Our transformer's long fin walls run on past the tank's ends. We need the part that closes the back of such an overhang and leads oil from the tank to the five fins there. Each transformer has four, so 1,200 a year.

Measure outward from the tank's end face, and inward from the fin wall's inner face.
- Fin wall: 1.5 mm sheet, 1,000 high, with a flat rim 10 high at top and bottom for the part to stand on. Its last fin ends at 204.5.
- Post: 4 mm thick, shuts the passage from 210 on.
- Stay: 4 thick, 760 high at mid-height, 15 deep, centred at 87.5. It ties the part to the fin wall.
- End fin wall: its sheet meets the part 15 inward; its nearest fin starts 30.5 inward and needs air.

At the tank's end face the passage stays open. Oil presses with up to 48 kPa and reaches 100 °C.

A shallow pan does this job with two folds: a back that faces the fins, and a flange at top and bottom that stands on the fin wall's rims. It is laser-cut and folded from 3 mm S235, 210 long and 1,000 high.

The pan is 15 deep, so its back lies where the end wall's sheet meets it. That leaves an oil passage 12 mm deep behind the fins and 15.5 mm of air to the end wall's nearest fin. Both ends are left open: one toward the tank, the other for the post.

The stay goes through a slot of 4.3 × 760.6 in the back and can be welded from outside, where a seam inside the closed passage couldn't be reached. It shortens the longest span from 210 to 120.5 mm, so the back sees 0.048 × 120.5² / (2 × 3²) = 39 MPa instead of 118. Oil flows past above and below it.

CAD program (OpenSCAD, mm):

```openscad
// Wing plate. A shallow pan, its back on z = 0; its two flanges stand on the fin wall's rims.
// It lies on its back, its height along y, with the origin at the back's middle: the tank's end face is at x = -105, the fin wall's inner face at z = 15.

$fn = 96;

eps = 0.01;
WELD_PLAY = 0.3;  // a hole is so much wider than what is welded into it
TANK_X = 520;
FIN_Z0 = 280;
FIN_Z1 = 1260;
FIN_PITCH = 45;
FIN_RIM = 10;
WALL_H = FIN_Z1 - FIN_Z0 + 2 * FIN_RIM;
WING_L = 210;  // oil passage behind the fins that overhang the tank
WING_DEPTH = 15;
WING_T = 3;
WING_POST_T = 4;
WING_STAY_X = 13.5 * FIN_PITCH;
WING_STAY_L = 760;


// A rectangle from bottom to top, its two lower corners rounded.
module trough(width, bottom, top, radius) {
    hull() {
        for (side = [-1, 1])
            translate([side * (width / 2 - radius), bottom + radius])
                circle(r = radius);
        translate([-width / 2, bottom + radius])
            square([width, top - bottom - radius]);
    }
}


// A strip bent up at both ends, with that inside radius; its width is centred on x = 0.
module folded(length, depth, width, thickness, radius) {
    rotate([90, 0, 90])
        linear_extrude(height = width, center = true)
            difference() {
                trough(length, 0, depth, radius + thickness);
                trough(length - 2 * thickness, thickness, depth + eps, radius);
            }
}


difference() {
    folded(WALL_H, WING_DEPTH, WING_L, WING_T, WING_T);
    // the stay is welded into this slot
    translate([WING_STAY_X - TANK_X - WING_L / 2, 0, WING_T / 2])
        cube([WING_POST_T + WELD_PLAY, WING_STAY_L + 2 * WELD_PLAY, WING_T + 2 * eps], center = true);
}
```
